Twelve thin needles hang in a moving head between two horizontal bars. On the rear of the head, one guard on each side of the lift tower must keep fingers off them, yet let the operator see the needles and get to them without tools.

- The bars' rear faces are flush. Together they span 186 mm in height, each bar being 25 mm high.
- Each guard has four M4 tapped holes in the bars, 75 mm apart sideways. The lower pair is 11 mm above the bottom edge, the upper pair 13 mm below the top edge. The outer hole of each pair is 16 mm from the head's end.
- Between each end of the head and the tower stand four needles, 17, 49, 81 and 113 mm from that end. The needles' surface is 11 mm in front of the bars' rear plane. The collars of two sliding rods pass 3 mm in front of it.
- Width available: 120 mm from the head's end. The tower's side is 127 mm from that end.
- A hand may lean on it with 50 N.
- Keep it light, for the lift carries it. 120 a year.

The operator has to see through it, so I use cast acrylic, tinted blue to show that it is a guard. It is a flat plate cut by laser, 120 x 186 mm, as high as the head.

Thickness follows from a hand's push. At 3 mm, 50 N in the middle of the 162 mm between screw rows gives 11.3 MPa and bends the plate about 5.5 mm. That is well below the strength of acrylic and leaves 5.5 mm to the needles. At the free edge beside the tower, where the plate bears on the bars' inner edges, 136 mm apart, the same push bends it about 8 mm and leaves 3 mm to the fourth needle. A push that hard can touch a rod's collar, but not a needle.

Four 4.5 mm holes match the taps in the two bars with room for error, and take thumb screws, so the guard comes off by hand. The corners are rounded by 1 mm.

The plate reaches 13 mm further past its holes on the tower's side than at the head's end. With equal margins it would stop 107 mm from the head's end, and the fourth needle, at 113 mm, would stand bare in a 20 mm gap beside the tower, where a finger fits in. At 120 mm, all the width there is, it covers the needle and leaves a gap of 7 mm; turned over, the same plate fits the other side of the tower.

CAD program (build123d, mm):

```python
"""Side guard. z is measured from the bench, so the head's bottom edge is at z = 605; y runs from midway between the holes towards the tower, x from the bars' rear faces."""

from build123d import *

HEAD_Z = (605, 791)
GUARD_T = 3
GUARD_Y = (-53.5, 66.5)  # from the head's end to 7 short of the tower, past the fourth needle
X = Vector(1, 0, 0)
Y = Vector(0, 1, 0)
CUT = Mode.SUBTRACT
CLEARANCE = {2.5: 2.9, 3: 3.4, 4: 4.5, 5: 5.5, 6: 6.6}


def facing(point, way, x_dir=None):
    return Plane(point, x_dir=x_dir, z_dir=way).location


def about(middle, width):
    return middle - width / 2, middle + width / 2


def rect(u, v, r=0):
    return [(u[0], v[0], r), (u[1], v[0], r), (u[1], v[1], r), (u[0], v[1], r)]


def slab(axis, span, corners, mode=Mode.ADD):
    """An outline of corners (u, v) or (u, v, radius), extruded over span along X (y, z), Y (x, z) or Z (x, y)."""
    plane = Plane.YZ if axis is X else Plane.XZ if axis is Y else Plane.XY
    with BuildSketch(plane.offset(span[0] * plane.z_dir.dot(axis))) as outline:
        Polygon(*[c[:2] for c in corners], align=None)
        for c in corners:
            if c[2:] and c[2]:
                fillet(outline.vertices().sort_by_distance((*c[:2], 0))[0], c[2])
    extrude(outline.sketch, span[1] - span[0], dir=axis, mode=mode)


def pins(d, length, points, way, mode=Mode.ADD):
    with Locations(*[facing(p, way) for p in points]):
        Cylinder(d / 2, length, align=(Align.CENTER, Align.CENTER, Align.MIN), mode=mode)


def holes(d, depth, points, way):
    pins(d, depth, points, way, CUT)


GUARD_Z = (HEAD_Z[0] + 11, HEAD_Z[1] - 13)
GUARD_HOLE_Y = about(0, 75)


def make_side_guard():
    with BuildPart() as p:
        slab(X, (0, GUARD_T), rect(GUARD_Y, HEAD_Z, 1))
        holes(CLEARANCE[4], GUARD_T, [(0, y, z) for y in GUARD_HOLE_Y for z in GUARD_Z], X)
    return p.part


result = make_side_guard(*())
```
